A work platform has a 5 mm aluminium top sheet and, at each end, an upright aluminium edge plate 8 mm thick. Between the corners that plate would flex away from the sheet when someone leans on it. Four small pieces per platform join the two from inside, 40 a year.

Datum: the inner corner where plate and sheet meet.
- From outside, two countersunk M6 × 20 screws come through the plate, 19 and 71 mm below the sheet's underside.
- From above, one countersunk M5 × 12 comes through the sheet, 10 mm in from the plate and in line with the M6 screws.
- The plate ends 95 mm below the sheet's underside.

Fitters work from outside and above, and nobody should have to hold nuts underneath. The part stays out of sight.

Since nobody is to hold nuts, the cleat has to carry the threads itself. Flat bar of 6061-T6, 20 × 30 mm, does this with a saw cut and three holes, drilled and tapped in a jig. An angle would bring two thin legs to tap instead of one solid piece.

Its depth of 20 mm puts the M5 screw, 10 mm from the plate, in the middle of the top face. The M6 threads go right through; each screw uses 12 mm of them. The block is 85 mm long, so 14 mm remain below the lower M6, and it ends 10 mm above the plate's edge.

The M5 thread is 9 mm deep for 7 mm of screw. Its drilled hole stops about 4.6 mm above the upper M6 hole, so the two don't meet.

CAD program (CadQuery, mm):

```python
"""Cleat. z points up, and its top face, against the sheet's underside, is at z = 45; x = 0 lies 10 mm in from the plate."""

import cadquery as cq

EDGE_H = 100
TOP_T = 5
ANGLE_LONG = 80
EDGE_SCREW_PITCH = 52
CLEAT_T = 20
CLEAT_W = 30
PITCH = {5: 0.8}

UNDER = EDGE_H / 2 - TOP_T
EDGE_ZS = (-EDGE_SCREW_PITCH / 2, EDGE_SCREW_PITCH / 2)

cleat = (
    cq.Workplane("XY", origin=(0, 0, -ANGLE_LONG / 2))
    .rect(CLEAT_T, CLEAT_W)
    .extrude(UNDER + ANGLE_LONG / 2)
    .faces(">X")
    .workplane(origin=(0, 0, 0))
    .pushPoints([(0, z) for z in EDGE_ZS])
    .hole(6)
)

# Blind threads, drilled three pitches deeper.
cleat = (
    cleat.faces(">Z")
    .workplane(origin=(0, 0, 0))
    .hole(5, 9)
    .faces(">Z")
    .workplane(origin=(0, 0, 0))
    .hole(4.2, 9 + 3 * PITCH[5])
)

result = cleat
```
